- Three IEC 60320 C13 outlets in a row, 24 mm apart, for the front of a rack power strip. Four a strip: 80,000 a year.
- Datum: panel's outer face, centre of the opening; z forwards.
- Standard sizes: boss 15.8 x 23 mm in a groove 21.4 x 29.6 mm, 18 mm deep. Blades 4 x 2 mm, from each outlet's centre at (2, 7), (-2, 0), (2, -7).
- Panel opening: 73.2 x 33.1 mm, left corners chamfered 7 mm. Coated sheet 1.5 to 1.7 mm. Entry from the front, no tools.
- Three contact rails at y = 7, 0, -7, each 60.2 x 5.6 mm, from z = -17 to -24.8, their long rear edges rounded to a 2.4 mm radius. Leaves rise to z = -3.2. Air path between poles at least 3 mm.
- Closing cover: 60.9 x 19.9 x 2 mm, front face at z = -25; lugs 7 mm wide at x = -14, 0, 14 on both long sides.
- Load: 150 N push or pull.
- Flame-retardant, 40 °C room.

Plug, panel, rails and cover all meet here, so the body is one PA6 V0 moulding with walls near 1.5 mm and 0.5 degree draft. Two slides form the prongs and the cover's catches.

A 76 x 36 mm flange overlaps the opening by 1.4 mm all round and takes the push. For the pull, six prongs are slit out of the groove walls, 7 mm wide. Their barbs lie 1.8 mm behind the flange, clear of the thickest sheet, and catch by 0.8 mm. Over an 11.7 mm arm that costs 1.5 x 1.5 x 0.8 / 11.7² = 1.3% strain. A 150 N pull is 25 N a prong.

The body's left corners are chamfered like the opening, so it cannot go in upside down. Crush ribs centre it.

From behind, 1 mm partitions part the three rail channels. Round a partition's foot the air path is about 3.5 mm. Six windows, 8 x 2.2 mm, take the cover's lugs.

The part in CadQuery (millimetres):

```python
"""Outlet body."""

import cadquery as cq
from math import radians, sqrt, tan

SHEET = 1.5
RIB_W, RIB_L = 0.8, 5  # crush ribs centre the body in its window
SNAP_GAP = SHEET + 0.3  # from a flange to its barbs: room for the thickest sheet with its zinc and powder
OUTLET_PITCH = 24
OUTLETS = [OUTLET_PITCH * i for i in (-1, 0, 1)]
POLES = {"line": (2, 7), "earth": (-2, 0), "neutral": (2, -7)}
FLANGE_W, FLANGE_H, FLANGE_T, FLANGE_R = 76, 36, 2.5, 1.5
BOSS = (15.8, 23, 5, 3)  # width, height, keying chamfer, corner radius
GROOVE, GROOVE_DEPTH = (21.4, 29.6, 6.8, 3), 18  # takes the shroud of a C14 plug
KEY_R = 2  # blends the keying chamfers
ROOT_R = 0.4  # at the foot of the groove
SLOT_W, SLOT_H, SLOT_FUNNEL = 5.2, 2.8, 7  # for blades of 4 x 2
WALL, DRAFT = 1.5, 0.5
BODY_W, BODY_H = 2 * OUTLET_PITCH + GROOVE[0] + 2 * WALL, GROOVE[1] + 2 * WALL
WINDOW = (BODY_W + 0.8, BODY_H + 0.5, 7, 2)  # keyed like the outlets, so that a block goes in one way up only
FLOOR = FLANGE_T - GROOVE_DEPTH - WALL  # the back of the grooves' floor
PRONGS = [x + (GROOVE[2] - GROOVE[3]) / 2 for x in OUTLETS]  # above and below each outlet
PRONG_W, PRONG_ROOT, PRONG_SLIT, PRONG_CATCH, PRONG_RAMP = 7, -13.5, 1.2, 0.8, 5
PRONG_TIP, PRONG_SLOPE = -SNAP_GAP, 12  # the barb's face slopes with the arc on which it swings out behind the panel
PRONG_NOSE = -1  # reaches into the window, whose edge keeps a pulled prong from curling out
BODY_RIB_X, BODY_RIB_Y = 7.3, 5  # crush ribs beside the outer prongs and on the ends
BAY_W, BAY_H, BAY_R, BAY_DEPTH, PARTITION = 61.2, 20.2, 0.5, 8, 1  # a channel seats each rail; air path and creepage between poles are over 3
SEAT = FLOOR - BAY_DEPTH  # the cover lies here
COVER_T = 2
LUGS = (-14, 0, 14)
LUG_W = 7
CATCH_W, CATCH_H, CATCH_BAR = LUG_W + 1, COVER_T + 0.2, 3  # windows that the cover's lugs snap into
RIM = SEAT - CATCH_H - CATCH_BAR


def rounded(width, height, radius):
    """A rectangle with rounded corners."""
    return cq.Sketch().rect(width, height).vertices().fillet(radius).reset()


def keyed(width, height, key, radius, grow=0):
    """The C13 outline: chamfered on the earth side, rounded on the other."""
    x, y = width / 2 + grow, height / 2 + grow
    key = key + grow * (2 - sqrt(2))
    points = [(x, -y), (x, y), (key - x, y), (-x, y - key), (-x, key - y), (key - x, -y), (x, -y)]
    return (
        cq.Sketch()
        .polygon(points)
        .vertices("not >X")
        .fillet(KEY_R + grow)
        .reset()
        .vertices(">X")
        .fillet(radius + grow)
        .reset()
    )


def plug_rooms():
    """What the plugs enter: a groove round each boss, and the blade slots."""
    boss = (
        cq.Workplane("XY", origin=(0, 0, FLANGE_T - GROOVE_DEPTH))
        .placeSketch(keyed(*BOSS))
        .extrude(GROOVE_DEPTH, taper=DRAFT)
    )
    slots = (
        cq.Workplane("XY", origin=(0, 0, FLANGE_T))
        .pushPoints(list(POLES.values()))
        .rect(SLOT_W, SLOT_H)
        .extrude(-WALL, taper=SLOT_FUNNEL)
    )
    room = (
        cq.Workplane("XY", origin=(0, 0, FLANGE_T))
        .placeSketch(keyed(*GROOVE))
        .extrude(-GROOVE_DEPTH, taper=DRAFT)
        .cut(boss)
        .faces("<Z")
        .edges()
        .fillet(ROOT_R)
        .union(slots)
    )
    return [room.translate((x, 0, 0)) for x in OUTLETS]


def contact_rooms():
    """What is open to the back: a channel for each rail, a chamber for each contact, and the cover's recess."""
    partitions = [(0, POLES[pole][1] / 2) for pole in ("line", "neutral")]
    chamber = keyed(*BOSS, grow=-WALL).push(partitions).rect(BAY_W, PARTITION, mode="s").reset()
    channel = rounded(BAY_W, BAY_H, BAY_R).push(partitions).rect(BAY_W, PARTITION, mode="s").reset()
    seat = cq.Workplane("XY", origin=(0, 0, SEAT))
    chambers = seat.placeSketch(
        *[chamber.moved(cq.Location(cq.Vector(x, 0, 0))) for x in OUTLETS]
    ).extrude(FLANGE_T - WALL - SEAT, taper=DRAFT, combine=False)
    channels = seat.placeSketch(channel).extrude(BAY_DEPTH, taper=DRAFT, combine=False)
    recess = seat.placeSketch(rounded(BAY_W, BAY_H, BAY_R)).extrude(RIM - SEAT, taper=-DRAFT, combine=False)
    return chambers.union(channels).union(recess)


def crush_ribs(body, window, xs, ys):
    """Tapered ribs from a body's four walls out to the edges of its window."""
    sides = [("YZ", x, 1, "XZ") for x in xs] + [("XZ", y, 0, "YZ") for y in ys]
    ribs = []
    for plane, offset, axis, middle in sides:
        root, tip = body[axis] / 2 - 0.2, window[axis] / 2
        ribs.append(
            cq.Workplane(plane)
            .workplane(offset=offset)
            .polyline([(root, 0), (root, -RIB_L), (tip, -SHEET), (tip, 0)])
            .close()
            .extrude(RIB_W / 2, both=True)
            .mirror(middle, union=True)
        )
    return ribs


body = (
    cq.Workplane("XY")
    .placeSketch(rounded(FLANGE_W, FLANGE_H, FLANGE_R))
    .extrude(FLANGE_T, taper=2 * DRAFT)
    .faces(">Z")
    .edges()
    .fillet(0.5)
)
for x in OUTLETS:
    body = body.union(
        cq.Workplane("XY", origin=(x, 0, 0)).placeSketch(keyed(*GROOVE, grow=WALL)).extrude(FLOOR, taper=DRAFT)
    )
body = body.union(
    cq.Workplane("XY")
    .placeSketch(rounded(BAY_W + 2 * WALL, BAY_H + 2 * WALL, BAY_R + WALL))
    .extrude(RIM, taper=DRAFT)
)
for room in [*plug_rooms(), contact_rooms()]:
    body = body.cut(room)

# Prongs: arms slit out of the groove's wall, with a barb that springs out behind the panel
arms = (
    cq.Workplane("XZ", origin=(0, GROOVE[1] / 2 - 1, 0))
    .pushPoints([(x, PRONG_NOSE + PRONG_ROOT / 2) for x in PRONGS])
    .rect(PRONG_W, -PRONG_ROOT)
    .extrude(-2 * WALL)
)
slits = (
    cq.Workplane("XZ", origin=(0, GROOVE[1] / 2 - 1, 0))
    .pushPoints([(x, PRONG_ROOT / 2) for x in PRONGS])
    .rect(PRONG_W + 2 * PRONG_SLIT, -PRONG_ROOT)
    .extrude(-2 * WALL)
    .cut(arms)
)
body = body.cut(slits).cut(slits.mirror("XZ"))
y, edge = BODY_H / 2, WINDOW[1] / 2
root, tip = [(u, PRONG_TIP - (u - edge) * tan(radians(PRONG_SLOPE))) for u in (y - 0.5, edge + PRONG_CATCH)]
for x in PRONGS:
    body = body.union(
        cq.Workplane("YZ", origin=(x, 0, 0))
        .polyline([root, (y - 0.5, PRONG_TIP - PRONG_RAMP), (y - 0.1, PRONG_TIP - PRONG_RAMP), (tip[0], tip[1] - 0.6), tip])
        .close()
        .extrude(PRONG_W / 2, both=True)
        .mirror("XZ", union=True)
    )
for rib in crush_ribs((BODY_W, BODY_H), WINDOW, [x + BODY_RIB_X for x in OUTLETS[::2]], (-BODY_RIB_Y, BODY_RIB_Y)):
    body = body.union(rib)
body = body.cut(  # catches for the cover
    cq.Workplane("XY", origin=(0, 0, SEAT))
    .pushPoints([(x, s * BAY_H / 2) for x in LUGS for s in (1, -1)])
    .rect(CATCH_W, 3 * WALL)
    .extrude(-CATCH_H)
)

result = body
```
